Design the stiff body of a hinged lid for a freezer box that slides into a 135 mm wide rack bay; 200,000 a year. Taking a point on the lid's finished top surface, 1 mm behind its centre, as datum, the base's side faces lie 65.665 mm to either side and its front face 65.645 mm forward, and the shelf is 51.84 mm below. The hinge axis is 65.705 mm to the rear and 1.07 mm below, level with the base's rim, and a hinge strip bends round the lid's rear edge with a radius of 0.7 mm. An inner hinge of cloth, 0.12 mm thick with its glue, runs from the rear rim on to the lid's bare underside. A covering of 0.12 mm goes on the outside and turns in over the free edges. The lid must locate itself on the base, leave at least 20 mm of base wall to hold, swing past 110° and pass on 20 N from boxes stacked above, at down to -196 °C.

The lid locates itself with three skirts round the base. There is none at the rear, where it would block the hinge. It is die-cut from 0.8 mm card and folded, with an inside radius of one thickness and relieved front corners.

The side skirts' inner faces stand 0.4 mm from the base, or 0.28 mm once covered. The outside is then 133.97 mm wide, 1.03 mm less than the bay. The top is drawn 0.15 mm above the base's rim. At the rear the inner hinge fills 0.12 mm of that, and at the front the lid sinks until it rests on the rim, so weight stacked above the walls goes straight into them.

With their covering, the skirts reach 26 mm down and leave 25.8 mm of base to hold. The top ends 0.7 mm ahead of the hinge axis, which gives the strip its bend. The side skirts run on 1 mm further, so that on shutting they meet the rim close to the hinge first and are led over it.

The part in FreeCAD (millimetres):

```python
"""Lid core. Lies on its top, as it is folded."""

import math

import FreeCAD as App
import Part
from FreeCAD import Vector

BOARD = 0.8  # white-lined chipboard of base and lid: the thickest that leaves the vials their width and the lid its play
PAPER = 0.1  # wraps, hinge strip and the cloth of the inner hinge
STRIP = 0.25  # solid divider card, grain upright: the thickest that leaves ten standard cells in a row
GLUE = 0.02  # under all paper
SKIN = PAPER + GLUE
CELLS = 10
CELL = 12.7  # standard cryovial hole, clear between strips and from a strip to the turn-in
PITCH = CELL + STRIP
CORNER = 0.5  # radius of the upright corners
INSIDE = CELLS * PITCH - STRIP  # between the turn-ins
BASE_HALF = INSIDE / 2 + SKIN + BOARD  # to the outside of the board
SKIRT = 26
SIDE_PLAY, FRONT_PLAY = 0.4, 0.3  # from the base's side to a side skirt's board, and from the base's front to the front skirt's covering
TAIL = 1  # the side skirts run on so far behind the top, and meet the rim at the hinge first, like scissors
LID_HALF = BASE_HALF + SKIN + SIDE_PLAY + BOARD  # to the outside of the board
LID_X = SIDE_PLAY - FRONT_PLAY - 2 * SKIN
HINGE_X = BASE_HALF + GLUE  # the lid turns about the rear outer edge of the rim
SPINE = 0.7  # radius of the hinge strip over the lid's rear edge
LID_REAR = HINGE_X - SPINE - LID_X  # where the lid's top ends
SKIRT_REAR = LID_REAR + TAIL


class Tray:
    """Sizes of a square tray that lies on its floor or top."""

    def __init__(self, half, board, height):
        self.half, self.board, self.height = half, board, height
        self.fold = 2 * board
        self.floor, self.knee = half - self.fold, SKIN + self.fold  # where that fold begins and ends
        self.end = half - CORNER  # where an upright corner begins


LID = Tray(LID_HALF, BOARD, SKIRT)


def folded_wall(tray, fold_span, wall_span):
    """Wall on the +y side with its fold, each from one x to another."""
    x, x_end = fold_span
    inner, outer = tray.fold - tray.board, tray.fold  # radii of the fold

    def on_fold(radius, degrees):
        a = math.radians(degrees)
        return Vector(x, tray.floor + radius * math.sin(a), tray.knee - radius * math.cos(a))

    section = Part.Wire([
        Part.Arc(on_fold(outer, 0), on_fold(outer, 45), on_fold(outer, 90)).toShape(),
        Part.LineSegment(on_fold(outer, 90), on_fold(inner, 90)).toShape(),
        Part.Arc(on_fold(inner, 90), on_fold(inner, 45), on_fold(inner, 0)).toShape(),
        Part.LineSegment(on_fold(inner, 0), on_fold(outer, 0)).toShape(),
    ])
    fold = Part.Face(section).extrude(Vector(x_end - x, 0, 0))
    upright = Part.makeBox(
        wall_span[1] - wall_span[0], tray.board, tray.height - SKIN - tray.knee,
        Vector(wall_span[0], tray.half - tray.board, tray.knee),
    )
    return fold.fuse(upright)


top = Part.makeBox(
    LID.floor + LID_REAR, 2 * LID.floor, LID.board, Vector(-LID.floor, -LID.floor, SKIN)
)
# the side walls butt on the front; the folds stop short of the corners as reliefs
front = folded_wall(LID, (-LID.floor, LID.floor), (-LID.end, LID.end))
front = front.rotated(Vector(0, 0, 0), Vector(0, 0, 1), 90)
side = folded_wall(LID, (-LID.floor, LID_REAR), (-(LID.half - LID.board - GLUE), SKIRT_REAR))
other_side = side.mirror(Vector(0, 0, 0), Vector(0, 1, 0))

# no rear skirt
result = top.multiFuse([front, side, other_side]).removeSplitter()
Part.show(result)
```
